- Shuts the rear of a robot's elbow housing and holds the bush of a cable guide tube.
- Housing: flat face with a 147 mm opening and six M4 threads on a 159 mm circle. The cover is sealed on it with liquid gasket.
- A motor inside stands out 8 mm past that face. It is centred 50 mm off the middle and reaches 70 mm from the middle.
- The guide bush enters a 50 mm hole on the axis. Its 76 mm flange lies on the cover's outside, held by four M4 screws on a 64 mm circle.
- Load: the tube's end and the drag of a 24 mm cable, a few newtons.
- Welding dust and spatter.
- 30 a year.

Everything here is round about one axis, so the cover is turned from 6061-T6 bar and only its screw holes are drilled.

A flat disc would hit the motor, which stands 8 mm proud. The cover is therefore a shallow dish, hollow to 19 mm, with 11 mm of air behind the motor. The hollow keeps the housing's full 147 mm width for its first 12 mm, so the motor's 70 mm reach fits inside the 73.5 mm radius.

The middle is 5 mm thick. That gives the bush's M4 screws seven turns in plain aluminium, and the 50 mm bore centres the bush. A raised land, 24 mm above the housing, takes its flange.

The rim is 170 mm across. Its six holes pass through 18 mm of metal and leave almost 4 mm to the hollow, where the gasket seals.

The model, in CadQuery:

```python
"""Elbow end cover."""

import cadquery as cq

WRIST_BORE = 50
END_COVER_HIGH = 24
END_COVER = [
    (73.5, 0),
    (85, 0),
    (85, 13),
    (83, 18),
    (74, 18),
    (68, END_COVER_HIGH),
    (WRIST_BORE / 2 + 1, END_COVER_HIGH),
    (WRIST_BORE / 2, END_COVER_HIGH - 1),
    (WRIST_BORE / 2, 19),
    (66, 19),
    (73.5, 12),
]
M4 = 4
M4_CLEAR = 4.5

result = (
    cq.Workplane("XZ")
    .polyline(END_COVER)
    .close()
    .revolve(360, (0, 0), (0, 1))
    # END_COVER_SCREWS
    .faces(">Z")
    .workplane(origin=(0, 0, 0))
    .polarArray(159 / 2, 30, 360, 6)
    .hole(M4_CLEAR)
    # BUSH_SCREWS
    .faces(">Z")
    .workplane(origin=(0, 0, 0))
    .polarArray(64 / 2, 45, 360, 4)
    .hole(M4)
)
```
